- Locks the hinged nose of a drone; a renter pulls it out by hand at every battery change and pushes it back until it clicks.
- It passes through 1.7 mm holes in a round collar and the nose's tab, along a chord 24.9 mm long. Datum: middle of that chord.
- A sprung nylon nub presses on it from the side with up to 4 N, 7.5 mm from the middle toward the pulling end. The nub has a 0.6 mm flat tip and 45° flanks, and may enter 0.35 mm.
- Pull-out force: about 8 N. Fingers may also tug sideways with some 3 N.
- Outdoor use, with no rust that could seize it.
- 300 a year, plus spares for lost ones.

Bent wire gives shank and handle in one cheap piece, which suits a part that gets lost. Phosphor bronze of 1.6 mm runs freely in the 1.7 mm holes and doesn't rust.

The shank is 31 mm long, so it stands about 3 mm out of the collar at each end. One end is pointed to find the holes. The other is folded into an eye with a centreline radius of 1.6 mm.

A ground groove matches the nub: 0.35 mm deep, 0.6 mm flat, 45° flanks. It leaves a neck of 0.9 mm, the weak point. With the pin drawn some 5 mm and the neck just out of the collar, a 3 N sideways tug about 9 mm away gives 3 × 9 / 0.072 = 380 MPa, so the wire must be spring-hard. Only the end is annealed, for the tight fold of the eye.

CAD program (CadQuery, mm):

```python
"""Locking pin."""

import cadquery as cq

PIN_D = 1.6
PIN_HALF = 15.5
PIN_EYE_R = 1.6
PIN_RETURN = 3
PIN_POINT = 0.5
DETENT_X, DETENT_DEPTH, DETENT_FLAT = -7.5, 0.35, 0.6


def pin_groove():
    """The detent's groove, as (radius, x)."""
    r, half = PIN_D / 2, DETENT_FLAT / 2
    return [(r, DETENT_X - half - DETENT_DEPTH), (r - DETENT_DEPTH, DETENT_X - half), (r - DETENT_DEPTH, DETENT_X + half), (r, DETENT_X + half + DETENT_DEPTH)]


path = (
    cq.Workplane("XY")
    .moveTo(PIN_HALF, 0)
    .lineTo(-PIN_HALF, 0)
    .threePointArc((-PIN_HALF - PIN_EYE_R, -PIN_EYE_R), (-PIN_HALF, -2 * PIN_EYE_R))
    .lineTo(-PIN_HALF + PIN_RETURN, -2 * PIN_EYE_R)
)

groove = (
    cq.Workplane("XY")
    .polyline([(x, r) for r, x in pin_groove()] + [(DETENT_X, PIN_D)])
    .close()
    .revolve(360, (0, 0, 0), (1, 0, 0))
)

pin = (
    cq.Workplane("YZ", origin=(PIN_HALF, 0, 0))
    .circle(PIN_D / 2)
    .sweep(path)
    .faces(">X")
    .edges()
    .chamfer(PIN_POINT)
    .cut(groove)
)

result = pin
```
